This is the front end of a toy sports car that also serves as a robot's chest. It carries the grille and the air intakes and hides a sensor board.

Datum: the robot's centre plane (x) and its floor (z); y is rearward.

- A frame rib between y = -24.4 and -21.8 has 3.8 mm holes at x = ±45, z = 233.3. The part slides on from the front.
- The sensor board's front face is at y = -29, with screw holes at x = ±12, z = 236. Its emitter and receiver look forward at x = ±5.5, z = 247.
- A horseshoe rim, 2.3 wide and 1.4 thick, is cemented round the grille, on a face that leans back 11°.
- The hood meets it at z = 241.4 outboard of x = 63, at z = 248 further in, and along x = ±27.6 back to y = 27.4. A strap of the hood lies 1.55 under the surface, for cement. Once cemented, the two slide on as one, and two screws hold the hood to the frame.
- A hatch shuts the top from y = -13 rearward. It is 32.4 wide there and widens to 33.4 at y = 27.4.
- The wheel arches start at y = -2.2.
- It meets skirting boards at 0.9 m/s.
- 200,000 a year.

The part slides on from the front, so its locating features all point rearward, and I mould it in ABS with the draw along the same line. Two pegs, 3.6 mm thick with tapered tips, enter the rib's holes. Their 5.6 roots stop on the rib, so a knock on the nose goes straight into the frame.

The skin is 1.5 mm thick. Grille and intakes are sunk into it, so the hollow behind steps back with them to keep the wall from thinning. The mesh is a pattern of blind diamonds, 0.45 deep in the grille and 0.75 in the intakes. Only the two 4 mm sensor holes go right through.

Two 4.8 mm bosses hold the sensor board. In the middle a tongue runs back over the bonnet between the hood's halves, with an opening for the hatch that is 33.4 wide at the front. It rests on the hood's strap, which gives the cement a broad face.

CAD program (CadQuery, mm):

```python
"""Bumper."""

import math
import cadquery as cq

WALL, DRAFT = 1.5, 0.7
PILOT = 2.05
BONNET_END = 27.4
HATCH_X = 16.4
HATCH_Y = (-13, 52.5)
SENSOR_Y = -29
EYE_HOLES = [(5.5, 247), (-5.5, 247)]
SENSOR_SCREWS = [(s * 12, 236) for s in (1, -1)]
NOSE_PEGS, NOSE_PEG_D, NOSE_RIB = [(s * 45, 233.3) for s in (1, -1)], 3.6, (-24.4, -21.8)  # this part's pegs, and the front and rear of the frame rib whose holes they enter
GRILLE_AT, GRILLE_LEAN, MESH = (-46.2, 229), 11, 3.3
NOSE = [
    [(0, -45.5, 218), (0, -44.3, 236), (0, -42, 250), (0, -35.5, 260), (0, -24, 265.5), (0, -12, 270.5), (0, -2, 274)],
    [(20, -44.5, 218), (20, -43.3, 236), (19.5, -40.7, 249), (18, -33.5, 258.5), (13, -23, 265.5), (7, -11, 271), (1, -1.6, 274.2)],
    [(42, -38, 218), (42, -36.8, 236), (41, -34.5, 248), (38, -28, 257), (29, -17, 267), (14, -6, 272.5), (1.4, -0.8, 274.5)],
    [(63, -28, 218), (62.3, -26.8, 236), (60.5, -24.5, 249), (56.5, -18.5, 261), (44, -8, 270.5), (22, 0, 274.5), (1.5, 1, 275)],
    [(71.5, -12, 218), (71, -11.5, 236), (70, -10, 253), (66, -5, 269), (52, 3, 277), (27, 8, 277), (1.5, 8, 277.5)],
    [(73, 12, 218), (72.5, 12, 238), (71.5, 13, 260), (68.5, 15, 279), (55, 18, 284), (30, 20, 280.5), (1.5, 20, 281.5)],
    [(73, 38, 218), (72.5, 38, 238), (71.5, 38, 262), (68, 38, 281), (55, 38, 285.5), (30, 38, 284), (1.5, 38, 285)],
    [(73, 68, 218), (72.5, 68, 238), (71, 68, 260), (66, 68, 277), (54, 68, 282), (30, 68, 285.5), (1.5, 68, 287)],
]


def spot(axis, u, v, w):
    """(u, v) across the axis and w along it: (y, z) across x, (x, z) across y, (x, y) across z."""
    return cq.Vector(*{"x": (w, u, v), "y": (u, w, v), "z": (u, v, w)}[axis])


def polar(centre, radius, angle):
    return (centre[0] + radius * math.cos(math.radians(angle)), centre[1] + radius * math.sin(math.radians(angle)))


def lean(depth, angle=DRAFT):
    return abs(depth) * math.tan(math.radians(angle))


def whole(half):
    """A symmetric outline from its +x half."""
    return [*half, *((-p[0], *p[1:]) for p in reversed(half) if p[0])]


def box(u0, u1, v0, v1, r=0):
    return [(u0, v0, r), (u1, v0, r), (u1, v1, r), (u0, v1, r)]


def corners(points, grow, growths):
    """Where each corner (u, v) or (u, v, radius) of the grown outline begins and ends, its centre and its turn."""
    if sum(a[0] * b[1] - a[1] * b[0] for a, b in zip(points, points[1:] + points[:1])) < 0:
        points = points[::-1]
    out = []
    for before, here, after in zip(points[-1:] + points, points, points[1:] + points[:1]):
        a, b = (complex(q[0] - p[0], q[1] - p[1]) / math.dist(p[:2], q[:2]) for p, q in ((before, here), (here, after)))
        turn = math.atan2((b / a).imag, (b / a).real)
        tip = complex(*here[:2]) - 1j * grow * (a + b) / (1 + math.cos(turn))
        sense = math.copysign(1, turn)
        r = here[2] + grow * sense if len(here) > 2 and here[2] and min(here[2] + g * sense for g in growths) > 0.15 else 0
        run = r * math.tan(abs(turn) / 2)
        out.append((tip - a * run, tip + b * run, tip - a * run + 1j * a * math.copysign(r, turn), turn if r else 0))
    return out


def prism(points, axis, root, tip, draft=DRAFT, grow=0.0):
    """An extrusion that narrows by its draft from root to tip."""
    growths = [grow, grow - lean(tip - root, draft)]
    low, high = [corners(points, g, growths) for g in growths]
    at = lambda c, w: spot(axis, c.real, c.imag, w)
    normal = spot(axis, 1, 0, 0).cross(spot(axis, 0, 1, 0))
    polygon = lambda *p: cq.Face.makeFromWires(cq.Wire.makePolygon(p, close=True))
    faces = []
    for k, (a, b) in enumerate(zip(low, high)):
        if abs(a[0] - low[k - 1][1]) > 1e-6:
            faces.append(polygon(at(low[k - 1][1], root), at(a[0], root), at(b[0], tip), at(high[k - 1][1], tip)))
        if a[3]:
            # the round face of a wedge turned about the corner's centre
            centre = at(a[2], root)
            section = polygon(centre, at(a[0], root), at(b[0], tip), at(a[2], tip))
            wedge = cq.Solid.revolve(section, abs(math.degrees(a[3])), centre, centre + normal * math.copysign(1, a[3]))
            faces += [f for f in wedge.Faces() if f.geomType() != "PLANE"]
    for w, ring in ((root, low), (tip, high)):
        edges = []
        for k, (start, end, centre, turn) in enumerate(ring):
            if abs(start - ring[k - 1][1]) > 1e-6:
                edges.append(cq.Edge.makeLine(at(ring[k - 1][1], w), at(start, w)))
            if turn:
                middle = centre + (start - centre) * complex(math.cos(turn / 2), math.sin(turn / 2))
                edges.append(cq.Edge.makeThreePointArc(at(start, w), at(middle, w), at(end, w)))
        faces.append(cq.Face.makeFromWires(cq.Wire.assembleEdges(edges)))
    return cq.Solid.makeSolid(cq.Shell.makeShell(faces))


def bar(points, axis, a, b):
    return prism(points, axis, a, b, 0)


def turned(profile, at):
    """A revolve of (radius, y) about the line along y through at."""
    return cq.Workplane("XY", origin=(at[0], 0, at[1])).polyline(profile).close().revolve(360, (0, 0), (0, 1)).val()


def peg(at, root, tip, d):
    """A boss of diameter d at its tip, thicker by its draft at the root."""
    return turned([(0, root), (d / 2 + lean(tip - root), root), (d / 2, tip), (0, tip)], at)


def pilot(at, mouth, end):
    """A hole with a lead-in of 0.3 at its mouth."""
    return turned([(0, mouth), (PILOT / 2 + 0.3, mouth), (PILOT / 2, mouth + math.copysign(0.3, end - mouth)), (PILOT / 2 - lean(end - mouth, 0.55), end), (0, end)], at)


def smooth(points, rounds):
    """Cuts the corners of a row of control points; its ends stay."""
    for _ in range(rounds):
        pairs = list(zip(points, points[1:]))
        points = [points[0], (points[0] + points[1]) * 0.5, *(a + (b - a) * f for a, b in pairs[1:-1] for f in (0.25, 0.75)), (points[-2] + points[-1]) * 0.5, points[-1]]
    return points


def skin(net, inset, inward):
    """All that lies behind a sculpted skin, seen along inward; inset moves the skin in along its normals."""
    inward = cq.Vector(*inward)
    rows = [smooth([cq.Vector(*p) for p in row], 2) for row in net]
    grid = [smooth(list(column), 2) for column in zip(*rows)]
    near = lambda line, k: line[min(k + 1, len(line) - 1)] - line[max(k - 1, 0)]
    normals = [[near(line, j).cross(near([other[j] for other in grid], i)).normalized() for j in range(len(line))] for i, line in enumerate(grid)]
    sense = math.copysign(1, sum(n.dot(inward) for line in normals for n in line))
    face = cq.Face.makeSplineApprox([[p + n * (sense * inset) for p, n in zip(*lines)] for lines in zip(grid, normals)], tol=0.04, minDeg=3)
    return cq.Solid.extrudeLinear(face, inward)


def round_the_end(rows):
    return [[(-x, y, z) for x, y, z in row] for row in rows[:0:-1]] + rows


def nose(inset):
    return skin(round_the_end(NOSE), inset, (0, 0, -100))


def pair(*solids):
    return [*solids, *(s.mirror("YZ") for s in solids)]


def common(first, other):
    return first.intersect(other).clean()


FRONT_ARCH = [(-2.2, 200), (-1.4, 242, 30), (3.5, 261, 25), (19, 277.6, 25), (80, 277.6), (80, 200)]
FASCIA = [(80, 226.1), (80, 241.4), (63, 241.4), (61, 248)]
TONGUE = [(27.6, 248), (27.6, 300)]
HORSESHOE = whole([(12.2, 0, 2.6), (14.5, 29.5, 13)])
GRILLE = cq.Plane(origin=(0, *GRILLE_AT), xDir=(1, 0, 0), normal=(0, *polar((0, 0), 1, 180 - GRILLE_LEAN)))
INTAKE, INTAKE_AT, INTAKE_R = [(18, 231, 2), (56, 231, 4), (60.5, 246.3, 2), (21, 246.3, 4)], (0, 62), 103.4


def bumper_zone(outline):
    return prism(whole(outline), "y", BONNET_END, -50, 0.6)


def hatch_opening():
    return bar(whole([(HATCH_X + 0.3, HATCH_Y[0] - 0.8, 3), (HATCH_X + 1, 40)]), "z", 255, 300)


def front_arches():
    return pair(bar(FRONT_ARCH, "x", 44, 90))


def horseshoe(root, tip, draft, grow):
    """The grille's outline, drawn along the grille's own normal."""
    return prism(HORSESHOE, "z", root, tip, draft, grow).moved(cq.Location(GRILLE))


def intake_floor(inset):
    return cq.Workplane("XY", origin=(*INTAKE_AT, 220)).circle(INTAKE_R - inset).extrude(35).val()


def bumper_room(inset):
    """The hollow behind the bumper, which steps back behind the grille and the intakes."""
    backs = [horseshoe(-2 - inset, 5, 0, 1.2), *pair(prism(INTAKE, "y", -50, -10, 1, 1.9).cut(intake_floor(inset + 0.3)).clean())]
    return nose(inset).cut(*backs)


def diamond(x, z, front, back):
    outline = [(-1.3, 0), (0, -1.15), (1.3, 0), (0, 1.15)]
    return cq.Workplane("XZ", origin=(x, front, z)).polyline(outline).close().extrude(front - back).val()


body = common(nose(0), bumper_zone(FASCIA + TONGUE))
body = body.fuse(common(horseshoe(-14, 0, 14, 4.9), bar(box(-30, 30, 226.9, 270), "y", -60, 0)))
body = body.cut(hatch_opening(), *front_arches(), bumper_room(WALL), horseshoe(0.1, -2, 14, -2.2))

intake = prism(INTAKE, "y", -50, -10, 1).cut(intake_floor(0)).cut(prism(box(10, 70, 237.8, 239), "y", -50, -10, -0.6)).clean()
body = body.cut(*pair(intake))

slot = [(22, 228.2), (80, 228.2), (80, 234.5), (63, 234.5), (57, 229.9), (22, 229.4)]  # runs out under the intake
slot_floor = nose(0.5)
body = body.cut(*pair(*(prism(p, "y", -50, -8, 0.6).cut(slot_floor).clean() for p in (slot, box(17.6, 19.6, 238, 238.8)))))

room = bumper_room(0.8)
body = body.fuse(
    *(common(peg(p, -40, NOSE_RIB[0], 5.6), room) for p in NOSE_PEGS),
    *(common(peg(p, -46, SENSOR_Y, 4.8), room) for p in SENSOR_SCREWS),
)
peg_profile = [(0, NOSE_RIB[0]), (NOSE_PEG_D / 2, NOSE_RIB[0]), (NOSE_PEG_D / 2, NOSE_RIB[1] + 0.3), (1, NOSE_RIB[1] + 1.5), (0, NOSE_RIB[1] + 1.5)]
body = body.fuse(*(turned(peg_profile, p) for p in NOSE_PEGS))

eyes = cq.Workplane("XZ", origin=(0, -36, 0)).pushPoints(EYE_HOLES).circle(2).extrude(14)
body = body.cut(*(pilot(p, SENSOR_Y, -39.8) for p in SENSOR_SCREWS), *eyes.vals())

meshes = [(21.4 + (z - 232) / 4 + MESH * (i + j % 2 / 2) - 0.4 * j, z) for i in range(10 + 1) for j, z in enumerate((232.7, 234.4, 236.1, 240.9, 242.6, 244.3)) if i < 10 or j not in (0, 1, 5)]
grid = [GRILLE.toWorldCoords((MESH * (i + j % 2 / 2), 4.4 + 1.7 * j, -2)) for j in range(13) for i in range(-2, 3 - j % 2) if j < 11 or abs(i + j % 2 / 2) < 13 - j]
grid = [p for p in grid if all(math.dist((p.x, p.z), hole) > 3.7 for hole in EYE_HOLES)]
floor = lambda x: INTAKE_AT[1] - math.sqrt(INTAKE_R**2 - x * x)
body = body.cut(
    *pair(*(diamond(x, z, floor(x) - 1, floor(x) + 0.75) for x, z in meshes)),
    *(diamond(p.x, p.z, p.y - 0.6, p.y + 0.45) for p in grid),
)

result = cq.Workplane(obj=body)
```
